Inside a tilting camera ball, one frame joins the drive motor, the idler bearing, the camera and the ball's shell. 400 are needed a year.

Datum: ball's centre; x toward the motor on the tilt axis, y to the rear, z up; mm.

- Motor: output face at x 16, M2.5 threads at radius 10, at 45° to y; 7 mm hollow for wires. Its screws are driven from the bearing's side.
- Bearing: 9 outside, 4 wide, from x −32 to −28, bonded in.
- Camera: rear face at y 18, x −24 to 2, z ±20; M2.5 threads at x −7, z ±9.
- Rear shell: seats at y 21, M2 screws at x −19 and 6, z 0.
- A 2 mm pin at y 11.5, z 0 projects past the bearing and stops the tilt; 0.15 N m.
- Room: a sphere of radius 41 between the shell's flat sides at x ±30.8, with a 27 mm opening round the bearing.

Motor face and bearing seat must share one axis, so I mill both into a single U-shaped piece of 6061-T6, 26 mm high, instead of screwing brackets together. That alone doesn't centre the motor, whose M2.5 screws can sit 0.2 mm off centre in their 2.9 mm holes. A 7 mm pin through the arm's wire hole and the motor's hollow must hold it on the axis while they are tightened.

The back is 3 mm thick, from y 18 to 21. The camera's screws pass through it, and the shell's M2 screws thread into it. The inner corner by the bearing's arm has a radius of 2.2 mm, which a 4 mm cutter can mill and which ends at x −24.3, 0.3 mm clear of the camera's edge at x −24. With the 3.2 mm of the other inner corner it would start at x −23.3, the camera's edge would run 0.08 mm into it, and the camera couldn't seat flat. The motor's arm is 2.5 mm thick with a 7 mm hole for the wires.

The bearing's arm is 4 mm thick, with a 13 mm boss out to x −32. Its seat is 9.03 mm for retaining compound, with a smaller 7.5 mm hole behind as a stop. Four 2.9 mm holes in this arm line up with the motor's screws and let a driver through.

The stop pin is bonded in a 2.05 mm hole. It takes 0.15 N m ÷ 11.5 mm = 13 N, which is little for 4 mm of aluminium.

The model, in CadQuery:

```python
"""Camera cradle. Joins the pitch motor, the idler bearing, the camera block and the ball"""

import cadquery as cq

CLEAR = {2: 2.4, 2.5: 2.9, 3: 3.4, 4: 4.5}
LEAD_IN = 0.4
PITCH_STOP_R = 11.5
PITCH_STOP_D = 2
SERVO_L = 18
SERVO_BORE = 7
SERVO_SCREW_R = 10
YOKE_X = 34
CRADLE_Y, CRADLE_T, CRADLE_X, CRADLE_H = 18, 3, -32, 26
IDLER_D = 9  # 684 bearing
IDLER_SEAT = IDLER_D + 0.03  # room for retaining compound
BALL_SCREWS = [(-19, 0), (6, 0)]  # x, z
CAMERA_SCREWS = [(-7, -9), (-7, 9)]  # x, z

face, back = YOKE_X - SERVO_L, CRADLE_Y + CRADLE_T

# The inner corner by the bearing's arm is tighter, to clear the camera's edge at x -24
plan = [(face, -13), (face, back, 2), (CRADLE_X + 1.5, back, 6), (CRADLE_X + 1.5, -9), (-26.5, -9), (-26.5, CRADLE_Y, 2.2), (face - 2.5, CRADLE_Y, 3.2), (face - 2.5, -13)]
cradle = cq.Workplane("XY").polyline([p[:2] for p in plan]).close().extrude(CRADLE_H / 2, both=True)
for x, y, r in (p for p in plan if len(p) > 2):
    cradle = cradle.edges(cq.selectors.NearestToPointSelector((x, y, 0))).fillet(r)

idler_side = cq.Workplane("YZ", origin=(CRADLE_X, 0, 0))
motor_side = cq.Workplane("YZ", origin=(face, 0, 0))
back_side = cq.Workplane("XZ", origin=(0, back, 0))

# A bore with a lead-in chamfer.
cradle = (
    cradle.union(idler_side.circle(13 / 2).extrude(2))
    .cut(idler_side.circle(IDLER_SEAT / 2).extrude(4))
    .faces("<X")
    .edges(cq.selectors.RadiusNthSelector(0))
    .chamfer(LEAD_IN)
)

cradle = (
    cradle.cut(idler_side.circle(7.5 / 2).extrude(6))
    .cut(idler_side.center(PITCH_STOP_R, 0).circle((PITCH_STOP_D + 0.05) / 2).extrude(6))
    .cut(motor_side.circle(SERVO_BORE / 2).extrude(-2.5))
    .cut(motor_side.polarArray(SERVO_SCREW_R, 45, 360, 4).circle(CLEAR[2.5] / 2).extrude(-2.5))
    # lets a driver through to the motor's screws
    .cut(idler_side.polarArray(SERVO_SCREW_R, 45, 360, 4).circle(CLEAR[2.5] / 2).extrude(6))
    .cut(back_side.pushPoints(BALL_SCREWS).circle(2 / 2).extrude(CRADLE_T))
    .cut(back_side.pushPoints(CAMERA_SCREWS).circle(CLEAR[2.5] / 2).extrude(CRADLE_T))
)

result = cradle
```
